This plate tops a chromatograph's cabinet, 420 mm deep, between side frames 384.6 mm apart. Origin: middle of the front edge, y rearward. Side ledges carry it, with M4 threads at x ±181, y 65, 215, 320. Six racks, 127.8 x 85.5 mm, must return within 0.5 mm at x -108 and 27, y 62, 157, 252. Sharp-cornered 30 x 40 posts stand at (±175, 393), each clamped by two M6 bolts 20 mm apart in y; together they bring 16 N m. A removable port module fills the front right corner, right of x = 128 up to y = 34 and right of x = 150 up to y = 60. It presses down 45 N at (180, 28) and has M3 screws at (157, 55) and (170, 55). M4 screws hold a wash well, stem 16 mm, at (125 ± 16, 60), and a stripper at (170, 130 ± 12). Leads pass at y 395: 14 mm grommet at x -58, 10 mm at 62 and 133. Solvent spills; 150 yearly.

Everything the needle has to find stands on this plate, so I want pockets and holes cut in one set-up. Folded sheet can't give me pockets. I mill the deck from 8 mm aluminium plate and anodise it against spills.

Each rack drops into a pocket 2 mm deep with 0.3 mm of play all round. The posts get 0.15 mm. Round reliefs of 6.5 mm in the pocket corners let the posts' sharp corners in. Under the pockets 6 mm of plate remain, and M6 bolts pass through 6.6 mm holes there, so the posts are clamped and the pocket only locates them.

In the front right corner the opening has a ledge along its rear edge, 10 mm wide and 5 mm thick. It carries the port module and has the two M3 threads. Wash well and stripper screw straight into M4 threads in the full 8 mm. The six fixing screws sit in counterbores 4.2 mm deep, which puts their 4 mm heads below the surface.

The model, in build123d:

```python
"""Deck."""

from build123d import *

UP = (0, 0, 1)
DOWN = (0, 0, -1)
CUT = Mode.SUBTRACT
BOTH = (-1, 1)
CLEAR = {3: 3.4, 4: 4.5, 5: 5.5, 6: 6.6}
SINK = {3: 6.5, 4: 8, 5: 9.5, 6: 11}  # counterbores for cap screws
RELIEF = 6.5
CAB_W = 440
CAB_D = 420
SIDE_T, SEAM = 28, 0.3
HALF = CAB_W / 2 - SIDE_T
DECK_T = 8
DECK_SCREWS = [(u * 181, y) for u in BOTH for y in (65, 215, 320)]
HOLE = {"frame": 5, "tube": 8, "lead": 10, "panel": 12, "loom": 14, "bulkhead": 24}  # for grommets; a lead's smaller plug passes its holes
RACK_L = 127.8
RACK_W = 85.5
DECK_POCKET, RACK_PLAY, POST_PLAY = 2, 0.3, 0.15
RACKS = [(x, 62 + 95 * k) for k in range(3) for x in (-108, 27)]
WASH_AT = (125, 60)
WASH_SCREW = 16
PLATE_X, PLATE_Y, PLATE_LAP, PLATE_TONGUE = (128, 150), (34, 60), 10, 3  # the port's plate, let into the deck's corner
PLATE_SCREWS = [(x, PLATE_Y[1] - PLATE_LAP / 2) for x in (157, 170)]
STRIPPER_AT = (170, 130)
STRIPPER_SCREWS = [(0, v * 12) for v in BOTH]
DECK_LEADS = [(-58, 395, HOLE["loom"]), (62, 395, HOLE["lead"]), (133, 395, HOLE["lead"])]
BEAM_Y = 350
POST_X = 175
POST_Y = 43
POST_SIZE = (30, 40)
POST_BOLT = 10


def seat(point, normal, x_dir=None):
    """The place of a part whose z axis points along normal."""
    return Plane(point, x_dir=x_dir, z_dir=normal).location


def block(x0, x1, y0, y1, z0, z1, r=0, mode=Mode.ADD):
    with BuildSketch(Plane.XY.offset(z0)) as plan:
        with Locations(((x0 + x1) / 2, (y0 + y1) / 2)):
            RectangleRounded(x1 - x0, y1 - y0, r) if r else Rectangle(x1 - x0, y1 - y0)
    extrude(plan.sketch, z1 - z0, mode=mode)


def pin(points, way, d, length, mode=Mode.ADD):
    with Locations(*[seat(p, way) for p in points]):
        Cylinder(d / 2, length, align=(Align.CENTER, Align.CENTER, Align.MIN), mode=mode)


def drill(points, way, d, depth):
    pin(points, way, d, depth, CUT)


def counterbore(points, way, d, depth, head_depth):
    drill(points, way, CLEAR[d], depth)
    drill(points, way, SINK[d], head_depth)


def relieved_pocket(x, y, length, width, z0, z1):
    """Takes a piece with sharp corners."""
    block(x - length / 2, x + length / 2, y - width / 2, y + width / 2, z0, z1, mode=CUT)
    drill([(x + u * (length - RELIEF) / 2, y + v * width / 2, z0) for u in BOTH for v in BOTH], UP, RELIEF, z1 - z0)


def corners(sketch, *points):
    return [sketch.vertices().sort_by_distance((*p, 0))[0] for p in points]


def outline(*points, plane=Plane.XY):
    """A closed sketch on plane; a third number rounds that corner."""
    with BuildSketch() as figure:
        Polygon(*[p[:2] for p in points], align=None)
        for x, y, radius in (p for p in points if len(p) > 2):
            fillet(corners(figure, (x, y)), radius)
    return plane * figure.sketch


def plate_plan(rear, seam=0):
    """The port's plate, or with no seam its place in the deck."""
    (left, step), front, right = (x + seam for x in PLATE_X), PLATE_Y[0] - seam, HALF - SEAM
    corner = (1,) if seam else ()
    return [(left, 0), (right, 0, *corner), (right, rear - seam), (step, rear - seam, 4.5 - seam), (step, front, 4.5 + seam), (left, front, 4.5 - seam)]


posts = [(u * POST_X, BEAM_Y + POST_Y) for u in BOTH]
with BuildPart() as part:
    block(-HALF + SEAM, HALF - SEAM, 0, CAB_D, 0, DECK_T, r=1)
    extrude(outline(*plate_plan(PLATE_Y[1] - PLATE_LAP)), DECK_T, dir=UP, mode=CUT)
    extrude(outline(*plate_plan(PLATE_Y[1]), plane=Plane.XY.offset(DECK_T)), PLATE_TONGUE, dir=DOWN, mode=CUT)
    for x, y in RACKS:
        relieved_pocket(x, y, RACK_L + 2 * RACK_PLAY, RACK_W + 2 * RACK_PLAY, DECK_T - DECK_POCKET, DECK_T)
    for x, y in posts:
        relieved_pocket(x, y, *(size + 2 * POST_PLAY for size in POST_SIZE), DECK_T - DECK_POCKET, DECK_T)
    counterbore([(x, y, DECK_T) for x, y in DECK_SCREWS], DOWN, 4, DECK_T, 4.2)
    drill([(x, y, 0) for x, y in PLATE_SCREWS], UP, 3, DECK_T)
    drill([(*WASH_AT, 0)], UP, 16.5, DECK_T)
    drill([(WASH_AT[0] + u * WASH_SCREW, WASH_AT[1], 0) for u in BOTH] + [(STRIPPER_AT[0] + u, STRIPPER_AT[1] + v, 0) for u, v in STRIPPER_SCREWS], UP, 4, DECK_T)
    drill([(x, y + v * POST_BOLT, 0) for x, y in posts for v in BOTH], UP, CLEAR[6], DECK_T)
    for x, y, d in DECK_LEADS:
        drill([(x, y, 0)], UP, d, DECK_T)

result = part.part
```
